If a robot's turntable overruns its range, something under it must push a sliding steel dog against a crushable tube.

Heights are measured down from the turntable's underside.

- Seat: an iron boss, about 76 mm across and 80 mm deep, centred 254 mm from the turning axis. It is machined from below.
- Dog: its upright lug has a flat face, from 6 mm down. The dog's lower body lies 32 mm down and must not be touched.
- Load: 80 kN, level, on the lug's face, from either side. It must survive this without bending, because only the tube is renewed afterwards.
- It must be replaceable from below and must not shake loose.
- Some grease and dust.
- 150 a year.

I make a plain round pin, since the push comes from both sides and a bore is the simplest strong seat in the boss. It is 40 mm across and 75 mm long: 50 mm in the iron and 25 mm out, which leaves 7 mm over the dog's body.

It touches the lug from 6 to 25 mm down, so the force acts about 15.5 mm below the iron: 80 kN × 15.5 mm = 1,240 N m. With the 11 mm hole through its middle, the pin's modulus is 6,250 mm³ and the stress 198 MPa. Quenched and tempered 42CrMo4 stays well within its elastic range. It is turned from bar in that state, so it needs no hardening afterwards.

The pin slides into its bore with 0.03 mm of play. One M10 screw through the middle, set in thread lock, holds it, with the head sunk 11 mm, so that nothing stands below the pin.

The model, in build123d:

```python
"""Stop pin. z = 0 is its upper end, on the floor of the bore, and z points down: the turntable's underside is at z = 50."""

import math
from typing import NamedTuple
from build123d import *

DRAFT = 1.2
LEAD_IN = 0.5
KEYED = 0.03  # play of the pin in its bore
DRILL_POINT = 140
PITCH = {3: 0.5, 4: 0.7, 5: 0.8, 6: 1.0, 8: 1.25, 10: 1.5, 12: 1.75, 16: 2.0}
TAP_DRILL = {3: 2.5, 4: 3.3, 5: 4.2, 6: 5.0, 8: 6.8, 10: 8.5, 12: 10.2, 16: 14.0}
CLEARANCE = {3: 3.4, 4: 4.5, 5: 5.5, 6: 6.6, 8: 9, 10: 11, 12: 13.5, 16: 17.5}
COUNTERBORE = {5: 10, 6: 11, 8: 15, 10: 18, 12: 20, 16: 26}


def beside(plane, u, v, up=0):
    return Plane(plane.from_local_coords((u, v, up)), plane.x_dir, plane.z_dir)


def slope(height, angle=DRAFT):
    return height * math.tan(math.radians(angle))


def outline(plane, corners):
    """A face from corners (u, v) or (u, v, radius), with the plane's normal."""
    if sum(a[0] * b[1] - b[0] * a[1] for a, b in zip(corners, [*corners[1:], corners[0]])) < 0:
        corners = corners[::-1]
    points, turns = [Vector(*c[:2]) for c in corners], []
    for k, (corner, point) in enumerate(zip(corners, points)):
        radius = corner[2] if len(corner) > 2 else 0
        back, on = (points[k - 1] - point).normalized(), (points[(k + 1) % len(points)] - point).normalized()
        half = math.acos(max(-1, min(1, back.dot(on)))) / 2
        if radius:
            reach = radius / math.tan(half)
            turns.append([point + back * reach, point + (back + on).normalized() * (radius / math.sin(half) - radius), point + on * reach])
        else:
            turns.append([point])
    edges = []
    for turn, following in zip(turns, [*turns[1:], turns[0]]):
        if len(turn) == 3:
            edges.append(Edge.make_three_point_arc(*turn))
        if (turn[-1] - following[0]).length > 1e-6:
            edges.append(Edge.make_line(turn[-1], following[0]))
    return plane * Face(Wire(edges))


def spin(plane, profile, mode=Mode.ADD):
    """Revolves corners (radius, height) about the plane's normal."""
    return revolve(outline(Plane(plane.origin, plane.x_dir, -plane.y_dir), profile), Axis(plane.origin, plane.z_dir), mode=mode)


class Holes(NamedTuple):
    """Like holes in a face: "drill", "tap" or "ream". sunk: (diameter, height) of a counterbore over the face; fine: a fine thread's pitch."""

    name: str
    face: Plane
    spots: list
    d: float
    depth: float
    kind: str = "drill"
    through: bool = False
    sunk: tuple = None
    fine: float = 0

    @property
    def pitch(self):
        return self.fine or PITCH.get(self.d, 0)

    @property
    def drill(self):
        return {"drill": self.d, "tap": self.d - self.fine if self.fine else TAP_DRILL.get(self.d), "ream": self.d - 0.2}[self.kind]

    @property
    def drilled(self):
        """The depth of the drill's full diameter."""
        return self.depth + {"drill": 0, "tap": 2 * self.pitch, "ream": 1}[self.kind]

    def tools(self):
        r, core = self.d / 2, self.drill / 2
        top = [(0, self.sunk[1]), (self.sunk[0] / 2, self.sunk[1]), (self.sunk[0] / 2, 0), (r, 0)] if self.sunk else [(0, LEAD_IN), (r, LEAD_IN)]
        if self.through:
            bottom = [(r, -self.depth - LEAD_IN), (0, -self.depth - LEAD_IN)]
        else:
            bottom = [(r, -self.depth), (core, -self.depth), (core, -self.drilled), (0, -self.drilled - slope(core, 90 - DRILL_POINT / 2))]
        hole = spin(Plane.XY, list(dict.fromkeys(top + bottom)), Mode.PRIVATE)
        return [beside(self.face, *spot).location * hole for spot in self.spots]


class Screws(NamedTuple):
    """A set of ISO 4762 screws; grip: the thickness that they pass through."""

    size: int
    length: int
    grip: float
    spots: list

    def clear(self, name, face, depth=None, sunk=0):
        """Their clearance holes; face: where the heads bear."""
        return Holes(name, face, self.spots, CLEARANCE[self.size], depth or self.grip, through=True, sunk=(COUNTERBORE[self.size], sunk) if sunk else None)

    def tapped(self, name, face, through=0):
        return Holes(name, face, self.spots, self.size, through or self.length - self.grip + math.ceil(max(2, 1.5 * PITCH[self.size])), "tap", bool(through))

    def mirrored(self):
        """The same pattern, seen from the other side."""
        return self._replace(spots=[(u, -v) for u, v in self.spots])

    def places(self, face):
        return [beside(face, *spot).location for spot in self.spots]


def machine(cuts):
    """Takes the machined features out of the piece in hand: first faces and seats, then holes."""
    for holes in (False, True):
        if tools := [tool for cut in cuts if isinstance(cut, Holes) == holes for tool in cut.tools()]:
            add(tools, mode=Mode.SUBTRACT)


STOP_PIN_D = 40
STOP_PIN_DEPTH = 50
STOP_PIN_OUT = 25
STOP_PIN_SCREW = Screws(10, 80, 64, [(0, 0)])


class Round(NamedTuple):
    """A turned shape along z from 0: steps (diameter, z at which it ends), outside and inside.
    cones, mouths: the outer and inner corners that lead in, each by its z, with the lead-in's width and length."""

    outside: list
    inside: list = ()
    cones: dict = {}
    mouths: dict = {}

    @property
    def length(self):
        return self.outside[-1][1]

    @property
    def rim(self):
        """Where its widest step starts and ends."""
        widest = self.outside.index(max(self.outside))
        return self.outside[widest - 1][1] if widest else 0, self.outside[widest][1]

    def side(self, inner):
        """One side's corners (radius, z), each proud corner broken."""
        steps, way, corners = (self.inside or [(0, self.length)]) if inner else self.outside, 1 if inner else -1, []
        for k, (d, end) in enumerate(steps):
            r, start = d / 2, steps[k - 1][1] if k else 0
            before, after = (not 0 <= n < len(steps) or way * (steps[n][0] - d) > 5 * LEAD_IN for n in (k - 1, k + 1))
            first, last = ((self.mouths if inner else self.cones).get(z, (LEAD_IN, LEAD_IN)) for z in (start, end))
            corners += [(r + way * first[0], start), (r, start + first[1])] if d and before else [(r, start)]
            corners += [(r, end - last[1]), (r + way * last[0], end)] if d and after else [(r, end)]
        return corners

    def turn(self):
        spin(Plane.XY, self.side(False) + self.side(True)[::-1])


STOP_PIN = Round([(STOP_PIN_D - KEYED, STOP_PIN_DEPTH + STOP_PIN_OUT)], [(CLEARANCE[STOP_PIN_SCREW.size], STOP_PIN_SCREW.grip), (COUNTERBORE[STOP_PIN_SCREW.size], STOP_PIN_DEPTH + STOP_PIN_OUT)])
shape = STOP_PIN
cuts = ()

with BuildPart() as piece:
    shape.turn()
    machine(cuts)

result = piece.part
```
